- Widens the gear teeth at the foot of a car jack's lower arm. One goes on each outer face of both arms, so 800,000 a year.
- The arm's wall is 2.5 mm thick and has round teeth: nine to a full circle, 5.3 mm thick, on a 15.75 mm radius about a 10 mm pin. These teeth must be matched.
- The arm swings through 53 degrees against its twin, 31.5 mm away.
- A sideways push on the raised jack puts about 3 kN on the teeth of each wall, shared with this piece.
- The wall offers three weld points of 5 mm, 9.5 mm from the pin. Two lie under teeth and shift by half a pitch between the two walls; one lies on the toothless side, at the same place on both.
- The jack's base has a wall 4.3 mm away from the arm's.
- Painted together with the arm; greased teeth.

The piece is a flat plate of S355, with teeth and hole cut at one stroke in a compound die. Cutting both together keeps the teeth true to the pin.

At 4 mm thick it takes 4 / 6.5 of a wall's 3 kN, about 1.8 kN. A tooth's neck is 5.0 mm wide, so the shear there is 1.8 kN / 20 mm², or 90 MPa.

Four teeth cover the 53 degrees of swing. Half a gap closes the row at each end, and the rest of the edge is a plain arc that reaches about 14 mm from the pin. That leaves 4.5 mm of metal outside the middle of the weld there, and 4.4 mm between each weld's middle and the hole.

Both faces are plain, so the same piece fits either wall, turned by half a pitch.

CAD program (CadQuery, mm):

```python
"""Sector. A disc with the teeth of a lower wall."""

import math

import cadquery as cq

MODULE, TEETH = 3.5, 9
PITCH_R = MODULE * TEETH / 2  # also half the spacing of the rivets
PIN_PLAY = 0.2  # of the pin in its hole, as in the arm's wall
TOOTH_R, GAP_DROP = 2.65, 0.35  # round teeth on the pitch circle; the gaps lie deeper, so that no tip bottoms
FIRST_TOOTH, LAST_LOBE, HALF_PITCH = 85, 205, 180 // TEETH  # degrees from x
SECTOR_T = 4
SECTOR_BACK = 14
BASE_PIN = 10


def polar(radius, angle):
    return cq.Vector(radius * math.cos(math.radians(angle)), radius * math.sin(math.radians(angle)), 0)


def flank(tooth, way):
    """The point where a tooth meets the gap after it (way 1) or before it (way -1)."""
    centre = polar(PITCH_R, tooth)
    return centre + (polar(PITCH_R - GAP_DROP, tooth + way * HALF_PITCH) - centre).normalized() * TOOTH_R


gap_r = (flank(0, 1) - polar(PITCH_R - GAP_DROP, HALF_PITCH)).Length
gap_bottom = PITCH_R - GAP_DROP - gap_r


def half_gap_middle(tooth, way):
    """The point halfway along the arc from the bottom of a gap to the flank of a tooth."""
    angle = tooth + way * HALF_PITCH
    centre = polar(PITCH_R - GAP_DROP, angle)
    return centre + (flank(tooth, way) - centre + polar(-gap_r, angle)).normalized() * gap_r


# half a gap at each end
start = polar(gap_bottom, FIRST_TOOTH - HALF_PITCH)
end = polar(gap_bottom, LAST_LOBE + HALF_PITCH)

profile = (
    cq.Workplane("XY")
    .moveTo(start.x, start.y)
    .threePointArc(half_gap_middle(FIRST_TOOTH, -1), flank(FIRST_TOOTH, -1))
)
for tooth in range(FIRST_TOOTH, LAST_LOBE + 1, 2 * HALF_PITCH):
    profile = profile.threePointArc(polar(PITCH_R + TOOTH_R, tooth), flank(tooth, 1))
    if tooth < LAST_LOBE:
        profile = profile.threePointArc(polar(gap_bottom, tooth + HALF_PITCH), flank(tooth + 2 * HALF_PITCH, -1))

result = (
    profile
    .threePointArc(half_gap_middle(LAST_LOBE, 1), end)
    .threePointArc(polar(SECTOR_BACK, 0), start)
    .close()
    .moveTo(0, 0)
    .circle((BASE_PIN + PIN_PLAY) / 2)
    .extrude(SECTOR_T)
)
```
